Each of a robotic mower's two cutting discs needs a hub that joins it to its motor shaft. One design serves both; 40,000 a year.

Datum: the shaft's axis and the disc's upper face, z up toward the motor.

- **Shaft:** 8 mm, with a flat 3.3 mm from the axis between z = 6 and 14. It ends at z = −2.
- **Disc:** plastic, 3 mm thick, with a 14.1 mm centre hole and three 4.4 mm holes on a 25 mm circle, screwed from below with M4 × 8.
- **Room:** the motor's mounting plate is at z = 16. A rib passes 19 mm from the axis.
- **Duty:** up to 0.6 N m at 2,800 rpm on the larger disc, 3,500 rpm on the smaller. Blade tips run at a radius of 110 mm, so wobble and imbalance matter.

It works in wet clippings, and a dealer must be able to remove it.

Truth of running decides how this is made. Bore, disc seat and pilot are turned in one chucking, so the disc sits square and central on the shaft; a tilt at the hub would show several times larger at the blade tips. A bore of the shaft's own 8 mm would leave no play to slide the hub on or off, so it is turned to 8.005 to 8.020 mm (G7) and drawn at 8.012. That needs a shaft no larger than 8.000 mm, which is asked of the motor's maker. On a shaft of that size the play is 0.005 to 0.020 mm, and the set screw pushes the hub at most 0.01 mm off centre. 6061-T6 aluminium machines fast, is light and stands wet grass.

The 14 mm pilot centres the disc with 0.05 mm play all round. It is 2.5 mm long, less than the disc's thickness, so it never stands proud below. The flange is 34 mm across, which passes the rib by 2 mm, and 6 mm thick, which gives the M4 screws 5 mm of thread.

Above it a 17 mm boss rises to z = 14, 2 mm short of the motor's plate. An M4 set screw at z = 10 bears on the shaft's flat. At 0.6 N m the shaft's surface carries only 0.6/0.004 = 150 N, and one loosened screw frees the hub.

The model, in FreeCAD:

```python
"""Cutter hub. Held on the flat of the motor's shaft by a set screw; z = 0 is the disc's seat."""

import math
import FreeCAD as App
import Part
from FreeCAD import Vector

DISC_PCD = 25
CUTTER_HUB = dict(bore=8.012, pilot=14, pilot_h=2.5, flange=34, flange_h=6, boss=17, height=14, set_screw_z=10)  # bore 8 G7: 8.005 to 8.020, slides on the shaft


def circle_of(radius, count, start=0.0):
    turns = [math.radians(start + 360 * k / count) for k in range(count)]
    return [(radius * math.cos(t), radius * math.sin(t)) for t in turns]


DISC_POINTS = circle_of(DISC_PCD / 2, 3, 60)


def turned(*profile):
    """A body of revolution through points (radius, z)."""
    points = [Vector(r, 0, z) for r, z in profile]
    section = Part.Face(Part.makePolygon(points + points[:1]))
    return section.revolve(Vector(0, 0, 0), Vector(0, 0, 1), 360)


h = CUTTER_HUB
hub = turned((h["bore"] / 2, -h["pilot_h"]), (h["pilot"] / 2 - 0.5, -h["pilot_h"]), (h["pilot"] / 2, 0.5 - h["pilot_h"]), (h["pilot"] / 2, 0), (h["flange"] / 2, 0), (h["flange"] / 2, h["flange_h"]),
             (h["boss"] / 2, h["flange_h"]), (h["boss"] / 2, h["height"] - 0.5), (h["boss"] / 2 - 0.5, h["height"]), (h["bore"] / 2, h["height"]))
holes = [Part.makeCylinder(4 / 2, h["flange_h"], Vector(x, y, 0)) for x, y in DISC_POINTS]  # tapped M4
holes.append(Part.makeCylinder(4 / 2, h["boss"], Vector(0, 0, h["set_screw_z"]), Vector(1, 0, 0)))  # tapped M4
hub = hub.cut(holes)

result = hub
Part.show(result)
```
